Design the middle gear of a toy's reduction train. It turns on a fixed upright steel pin, 2.0 across. Heights are in mm from the post on which it rests.

- Above it, the lid's post ends at 6.7.
- Input: a 10-tooth pinion, 11.5 away, at heights 2.9 to 6.15. Over it, from 6.05 up, lies a disc of 8.7 radius.
- Output: a 36-tooth wheel, 11.5 away on the opposite side, at heights 0 to 2.5. Its hub, 3.7 across, rises to 6.
- Each stage reduces 3.6 to 1, with module 0.5 and 20°. Profile shift is +0.25 on pinions and -0.25 on wheels.
- Torque here: 7 mN m running, 31 mN m with the motor stalled, until a fuse trips.
- Greased, closed housing.
- Yearly need: 200,000.

Both stages are fixed at 10 and 36 teeth, so this gear is a 36-tooth wheel with a 10-tooth pinion under it, moulded in one piece. Acetal runs on the steel pin without a bush, in a 2.15 mm bore.

The pinion is 3 mm high. That covers the 2.5 mm output wheel and lifts this gear's own wheel 0.5 mm clear of it. The wheel is 2.5 mm thick and ends at 5.5, which leaves 0.55 mm under the disc above. Its tips, 18.75 mm across, pass the output hub with 0.27 mm to spare.

A 4 mm hub carries the bore up to 6.5, so the gear leans less on its pin and has 0.2 mm of end play under the lid.

Stalled, a pinion tooth carries at most 31 / 3.08 = 10 N at its tip. That is 1.08 mm above a root 0.72 mm thick and 2.5 mm wide, and bends it at about 50 MPa, which acetal bears for the moment until the fuse trips.

The model, in CadQuery:

```python
"""Second gear. Wheel above, pinion below."""

import math
import cadquery as cq

MODULE = 0.5
BACKLASH = 0.1
PINION_TEETH = 10
WHEEL_TEETH = 36
SHIFT = 0.25  # added to the pinions, taken off their wheels
GEAR_RUN_D = 2.15
GEAR_W = 2.5
SECOND_HUB = 6.5


def cos(degrees):
    return math.cos(math.radians(degrees))


def involute(angle):
    return math.tan(angle) - angle


def half_tooth(teeth, shift, r, module):
    """Half the angle (radians) that a 20 degree involute tooth fills at that radius."""
    pressure, pitch = math.radians(20), module * teeth / 2
    thickness = module * (math.pi / 2 + 2 * shift * math.tan(pressure)) - BACKLASH / 2
    return thickness / (2 * pitch) + involute(pressure) - involute(math.acos(min(pitch * math.cos(pressure) / r, 1)))


def spur(teeth, shift, z, width, turn=0.0, module=MODULE):
    """A spur gear with a tooth on +x, turned on by that many pitches."""
    pitch = module * teeth / 2
    root, tip = pitch + module * (shift - 1.25), pitch + module * (shift + (0.9 if shift > 0 else 1))
    foot = max(pitch * cos(20), root)
    middle = (foot + tip) / 2
    low, mean, top = [half_tooth(teeth, shift, r, module) for r in (foot, middle, tip)]

    def at(r, a):
        return (r * math.cos(a), r * math.sin(a))

    outline = cq.Workplane("XY", origin=(0, 0, z))
    for k in range(teeth):
        mid = 2 * math.pi * (k + turn) / teeth
        start = at(root, mid - low)
        outline = outline.lineTo(*start) if k else outline.moveTo(*start)
        if foot > root:
            outline = outline.lineTo(*at(foot, mid - low))
        outline = (
            outline.threePointArc(at(middle, mid - mean), at(tip, mid - top))
            .lineTo(*at(tip, mid + top))
            .threePointArc(at(middle, mid + mean), at(foot, mid + low))
        )
        if foot > root:
            outline = outline.lineTo(*at(root, mid + low))
    return outline.close().extrude(width)


def bore(d, z0, z1):
    """A bore with a lead-in at its lower end."""
    return (
        cq.Workplane("YZ")
        .polyline([(0, z0), (d / 2 + 0.2, z0), (d / 2, z0 + 0.3), (d / 2, z1), (0, z1)])
        .close()
        .revolve(360, (0, 0), (0, 1))
    )


hub = cq.Workplane("XY", origin=(0, 0, SECOND_HUB)).circle(2).extrude(-1)

result = (
    spur(PINION_TEETH, SHIFT, 0, GEAR_W + 0.5, 0.5)
    .union(spur(WHEEL_TEETH, -SHIFT, GEAR_W + 0.5, GEAR_W))
    .union(hub)
    .cut(bore(GEAR_RUN_D, 0, SECOND_HUB))
)
```
